At each end of a toy robot's moving beam, a plate joins the beam to a fabric-hinged guide. Its 0.1 mm fabric has a stiff facing on both sides, and that facing is your part.

Datum: the hinge line above the plate, with distances across from the toy's middle plane. Two tabs come through the plate. One is the beam's, upright, 0.6 mm thick and 3 mm high, centred 15 mm across and 2.8 mm below the line. The other belongs to a stiffener, lying flat, 3 mm wide and 0.6 mm thick, centred 18 mm across and 1.5 mm above the line.

The link above the hinge meets it from 2.5 to 25.8 mm across, and has a window from 13.8 to 22.2 mm across and 5.3 mm high. It folds to about 58°, 20 times a second. The fabric needs 0.4 mm bare on each side of the hinge line. A child snaps the plate on by hand, under barbs on the tabs that leave 0.7 mm for its whole thickness. Loads are near 1 N. Make 400,000 a year.

One tab lies below the hinge line and one above it, so the plate has to cross its own hinge. I give it a tongue 7.2 mm wide that stands 3.6 mm up through the link's window, with 0.6 mm free at each side and 1.7 mm above. The link folds round it.

The two slots are square to each other and 4.3 mm apart in height, so the tabs stop the plate from turning as well as sliding. Each slot is 0.8 × 3.2 mm, 0.1 mm of play all round, for assembly by hand. About 1.5 mm of sheet remains under the beam's slot, but only 0.8 mm between its top corner and the foot of the tongue.

Away from the tongue the top edge stays 0.4 mm under the hinge line. The lower edge is deepest just outboard of the beam's slot and tapers toward both ends.

The facing is 0.25 mm PET, cut with a compound punch and die, which makes outline and slots in one stroke. A steel-rule die won't do: its rule is about 0.7 mm thick and can't be bent round a slot 0.8 mm wide, nor does it place the slots closely enough for 0.1 mm of play.

The part in build123d (millimetres):

```python
"""End plate skin."""

from functools import cache
from build123d import *

SKIN, CORE = 0.25, 0.1
LAMINATE = 2 * SKIN + CORE
HALF_GAP = 0.4  # bare fabric on each side of a hinge line
STRUT = LAMINATE  # thickness of the stiffener and its tab
TAB = 3
TAB_PLAY = 0.1
BEAM_X = 15
GUIDE_IN = 1.5
GUIDE_OUT = 25.8
WINDOW_IN = 13.8
WINDOW_OUT = 22.2
BEAM_TAB_Z = -2.8
STIFFENER_Z = 1.5
STIFFENER_TAB = 2.7


def polygon(points):
    """A face through the points, whichever way round they run."""
    area = sum(a[0] * b[1] - b[0] * a[1] for a, b in zip(points, points[1:] + points[:1]))
    with BuildSketch() as outline:
        Polygon(*(points if area > 0 else points[::-1]), align=None)
    return outline.sketch


def flat(plane, sketch, thick):
    """Adds a flat of sheet about the plane to the part being built."""
    extrude(plane.offset(-thick / 2) * sketch, thick, dir=plane.z_dir)


@cache
def end_plate_outline():
    with BuildSketch() as outline:
        add(polygon([(GUIDE_IN + 1, -HALF_GAP), (GUIDE_IN + 1, -2), (6.5, -2.6), (13.8, -5.8), (17.5, -6.2), (GUIDE_OUT, -2), (GUIDE_OUT, -HALF_GAP)]))
        fillet(outline.vertices().filter_by_position(Axis.Y, -7, -1), 1.2)
        with Locations(((WINDOW_IN + WINDOW_OUT) / 2, 0)):
            RectangleRounded(WINDOW_OUT - WINDOW_IN - 1.2, 7.2, 1.5)
        with Locations((BEAM_X, BEAM_TAB_Z)):
            Rectangle(LAMINATE + 2 * TAB_PLAY, TAB + 2 * TAB_PLAY, mode=Mode.SUBTRACT)
        with Locations((BEAM_X + LAMINATE / 2 + STIFFENER_TAB, STIFFENER_Z)):
            Rectangle(TAB + 2 * TAB_PLAY, STRUT + 2 * TAB_PLAY, mode=Mode.SUBTRACT)
    return outline.sketch


sketch = end_plate_outline()
thick = SKIN

with BuildPart() as piece:
    flat(Plane.XY, sketch, thick)

result = piece.part
```
